On a drone's gimbal a visible-light camera rides on the flank of a thermal camera, and this plate holds the two together. The pitch motor turns both, so every gram counts.

Datum is the pitch axis, x forward and z up. The thermal camera's flank is 38 mm long and 37 mm high, centred on the axis, with M2 threads 5 mm deep at x = ±14.5, z = ±14.5. The visible camera weighs 55 g. Its flank is 24 mm long and 38 mm high, centred at x = 8, z = 1, with two M2.5 threads 4 mm deep at x = 7, z = ±7. Both must look exactly the same way.

A hard landing triples the weights, so the load stays below 2 N. The plate sees sun, dew and −10 to 45 °C. The need is 500 a year.

Parallel faces keep the cameras from looking apart sideways or leaning against each other, so the plate is milled from 6061 in two set-ups. It is 44 mm square and 6 mm thick.

The load is tiny, so most of the inside is pocketed 4.5 mm deep. That leaves a 1.5 mm web and takes about 15 g off a plate of 31 g. The thermal camera covers the pocket and bears on a seat in each corner.

The visible camera is screwed on first, through the web; its screw heads lie in the pocket, clear of the thermal camera. Once mounted it covers x = −4 to 20 and hides the two forward M2 threads. The plate therefore uses only the two aft ones, at x = −14.5, whose screws go in from outside. There is also a 5 mm hole on the axis, a channel 7 mm wide to the rear edge, and a small horn at the upper rear corner.

Up and down, only the screws line the cameras up. Their holes have 0.4 mm of play. Over 14 mm that lets the visible camera tilt 1.6° on the plate, and over 29 mm it lets the plate tilt 0.8° on the thermal camera: 2.4° in all. So the visible camera is screwed on while it and the plate stand on a block with a 4 mm step, which keeps its underside parallel to the plate's lower edge. Then the plate is turned on its two aft screws until both pictures show a far, warm mark at mid-height, and only then are these tightened.

The part in CadQuery (millimetres):

```python
"""Outer cheek. The origin is on the pitch axis, x points forward and y up (the brief's z). The visible camera lies on z = 0, the thermal camera on z = 6."""

import math
import cadquery as cq

M2_CLEAR = 2.4
M25_CLEAR = 2.9
HOLLOW_D = 5
CHEEK_T, CHEEK_HALF, CHEEK_R, HORN = 6, 22, 3, (21.5, 23, 2.5)
CHEEK_POCKET, CHEEK_POCKET_SIZE, CHEEK_POCKET_R, CHEEK_SEAT_R, CHEEK_CHANNEL = 4.5, (37.5, 36.5), 3.5, 2.5, 3  # the thermal camera covers the pocket
THERMAL_SCREW = 14.5
VISIBLE_SCREWS = [(-7, 7), (-7, -7)]


def polar(radius, degrees, centre=(0, 0)):
    return (centre[0] + radius * math.cos(math.radians(degrees)), centre[1] + radius * math.sin(math.radians(degrees)))


def outline(circles):
    """The outline of a belt that runs anticlockwise round circles (x, y, radius); a negative radius makes a hollow corner."""
    normals = [math.degrees(math.atan2(b[1] - a[1], b[0] - a[0]) - math.acos((a[2] - b[2]) / math.dist(a[:2], b[:2])))
               for a, b in zip(circles, circles[1:] + circles[:1])]
    on = lambda circle, angle: polar(circle[2], angle, circle)
    belt = cq.Workplane("XY").moveTo(*on(circles[0], normals[-1]))
    for k, circle in enumerate(circles):
        start, end = normals[k - 1], normals[k]
        sweep = (end - start) % 360 if circle[2] > 0 else -((start - end) % 360)
        belt = belt.threePointArc(on(circle, start + sweep / 2), on(circle, end))
        if k < len(circles) - 1:
            belt = belt.lineTo(*on(circles[k + 1], end))
    return belt.close()


def cheek_plan(back):
    """back: the way, along x, in which the cameras' backs and the horn lie."""
    c = CHEEK_HALF - CHEEK_R
    circles = [(c, -c, CHEEK_R), HORN, (HORN[0] - 10, CHEEK_HALF + 6, -6), (-c, c, CHEEK_R), (-c, -c, CHEEK_R)]
    return [(back * x, y, r) for x, y, r in circles[::back]]


def cheek_pocket():
    """It leaves a seat for the thermal camera in each corner."""
    length, width = CHEEK_POCKET_SIZE
    arm = 2 * (THERMAL_SCREW - CHEEK_SEAT_R)
    reach = lambda e: max(abs(e.Center().x), abs(e.Center().y))
    floor = cq.Workplane("XY", origin=(0, 0, CHEEK_T - CHEEK_POCKET))
    return (
        floor.rect(length, arm).extrude(CHEEK_POCKET)
        .union(floor.rect(arm, width).extrude(CHEEK_POCKET))
        .edges("|Z").filter(lambda e: reach(e) < THERMAL_SCREW).fillet(CHEEK_SEAT_R)
        .edges("|Z").filter(lambda e: reach(e) > THERMAL_SCREW + CHEEK_SEAT_R).fillet(CHEEK_POCKET_R)
    )


def cheek(back, pocket_holes, camera_holes):
    """The pocket faces the thermal camera and takes the screw heads; a channel runs from it to the rear edge."""
    top = cq.Workplane("XY", origin=(0, 0, CHEEK_T))
    channel = top.center(back * CHEEK_HALF, 0).rect(CHEEK_HALF, HOLLOW_D + 2).extrude(-CHEEK_CHANNEL)
    return (
        outline(cheek_plan(back)).extrude(CHEEK_T)
        .cut(cheek_pocket())
        .cut(channel)
        .copyWorkplane(top)
        .pushPoints([(0, 0)]).hole(HOLLOW_D)
        .pushPoints(pocket_holes).hole(M25_CLEAR)
        .pushPoints(camera_holes).hole(M2_CLEAR)
    )


OUTER_CHEEK = (-1, [(-y, z) for y, z in VISIBLE_SCREWS], [(-THERMAL_SCREW, side * THERMAL_SCREW) for side in (1, -1)])

result = cheek(*OUTER_CHEEK)
```
